Please design the cross frame that stiffens a drone's fuselage just ahead of its wing. Heights are from the seam between the two body shells, widths from the centreline.

Its plane has 3.2 mm of length available, between lugs on the joining strips that hold it in place. The shells' inside there is a full oval: 158 wide at the seam, 58 deep below and 63 high above. A joining strip 14 high and 1 thick runs behind the seam on each side. Two keel rails, 2 thick, cross the frame at ±30.5 with their tops at -42, and are to interlock with it at -50.

A circuit board and a battery, both 76 wide, pass through the frame's plane from -40 up to 44. The battery is lifted out upward. Cable bundles pass at up to ±60. The rails bring in 20 N together in a 3 g pull-up. Indoors of the body, dry, -10 to 40 °C. Quantity: 100 a year.

The frame is flat and lightly loaded, so I cut it by laser from 3 mm plywood, which also bonds well to both shells.

A closed ring would block the battery, so the frame is a U. The opening is 130 mm wide, which clears the cables at ±60, and its floor is at -48. Both arms end at 24, high enough to be glued to the upper shell as well as the lower one.

Each side is notched 14.4 mm high for the joining strip. The rails drop into 2.2 mm slots that end at -50. About 5 mm of plywood remains under each slot. That is enough because the sill is bonded to the belly along its whole length and only passes 10 N per rail into the skin. It doesn't work as a free beam.

The outline is taken from the smaller of the two body sections across its thickness, so the square-cut edge fits without bevelling.

The part in CadQuery (millimetres):

```python
"""Middle frame."""

import math
import cadquery as cq

SHELL = 1.0
BOND = 0.15
LINING = SHELL + BOND
SKIN = 1.0
FULLNESS, DRAFT = 0.66, 2  # of the fuselage's section, where 0.55 is an ellipse; its lean at the seam
FUSELAGE = [  # y, half width, belly, back
    (-594, 4, -5.5, 2), (-592.5, 12, -11, 6.5), (-588, 23, -18, 14), (-578, 35, -26, 24), (-558, 48, -36, 36), (-518, 61, -48, 50), (-466, 70, -56, 59),
    (-390, 77, -60, 65), (-304, 80, -60, 66), (-228, 80, -59, 63), (-153, 75, -54, 55), (-90, 64, -43, 42), (-10, 41, -20, 21)]
MIDDLE_FRAME_Y = -245
FRAME_T = 3
KEEL_X = 30.5
KEEL_T = 2
FRAME_SILL = -48
HALVINGS = (-50, -36)  # heights at which the rails are halved into the middle frame and the bulkhead
JOINER_W = 14
FIT = 0.2  # play of a rail in its slot, and above and below each joining strip
ROOT_X = 101


def slopes(rows):
    """How fast each of a row's sizes changes with its first one."""
    return [[(v - u) / (b[0] - a[0]) for u, v in zip(a, b)] for a, b in zip([rows[0], *rows], [*rows[1:], rows[-1]])]


def fuselage(wall=0):
    wires = []
    for (y, half, belly, back), rates in zip(FUSELAGE, slopes(FUSELAGE)):
        lean = math.atan((rates[1] + rates[3]) / 2)
        y, inset = y + wall * math.sin(lean), wall * math.cos(lean)
        quarters = []
        for side, high in ((1, back - inset), (-1, belly + inset)):
            wide = side * (half - inset)
            shoulder = wide - FULLNESS * high * math.tan(math.radians(DRAFT))
            corners = [(wide, 0), (shoulder, FULLNESS * high), (FULLNESS * wide, high), (0, high)]
            mirrored = [(-x, z) for x, z in reversed(corners)]
            for curve in (corners, mirrored):
                quarters.append(cq.Edge.makeBezier([cq.Vector(x, y, z) for x, z in curve]))
        wires.append(cq.Wire.assembleEdges(quarters))
    return cq.Solid.makeLoft(wires, False)


def frame_blank(y, wall):
    """The largest flat plate that fits the shells over a frame's thickness, drawn with the aircraft's z as its y."""
    body = fuselage(wall)
    cuts = [cq.Face.makePlane(400, 400, (0, at, 0), (0, 1, 0)).intersect(body) for at in (y, y + FRAME_T)]
    edges = min(cuts, key=lambda cut: cut.Area()).Edges()

    def half(side):
        """Points from the left seam to the right one, over the back (1) or under the belly (-1)."""
        edge = next(e for e in edges if e.Center().x > 0 and side * e.Center().z > 0)
        points = sorted((p.x, p.z) for p in edge.positions([i / 40 for i in range(41)]))
        return [(-x, z) for x, z in reversed(points[1:])] + points

    below, above = half(-1), half(1)
    return (
        cq.Workplane("XY")
        .spline(below)
        .spline([*above[-2:0:-1], below[0]], includeCurrent=True)
        .close()
        .extrude(FRAME_T)
    )


# room for the joining strips, down to the narrower outline
joiners = (
    cq.Workplane("XY")
    .rect(2 * ROOT_X, JOINER_W + 2 * FIT)
    .extrude(FRAME_T)
    .cut(frame_blank(MIDDLE_FRAME_Y, LINING + SKIN + BOND))
)

opening = (
    cq.Workplane("XY")
    .center(0, FRAME_SILL + 150 / 2)
    .rect(130, 150)
    .extrude(FRAME_T)
    .edges("|Z")
    .fillet(42)
)

top = cq.Workplane("XY").center(0, 24 + 60 / 2).rect(200, 60).extrude(FRAME_T)

rail_notches = (
    cq.Workplane("XY")
    .pushPoints([(KEEL_X, HALVINGS[0] + 20 / 2), (-KEEL_X, HALVINGS[0] + 20 / 2)])
    .rect(KEEL_T + FIT, 20)
    .extrude(FRAME_T)
)

result = (
    frame_blank(MIDDLE_FRAME_Y, LINING)
    .cut(joiners)
    .cut(opening)
    .cut(top)
    .cut(rail_notches)
)
```
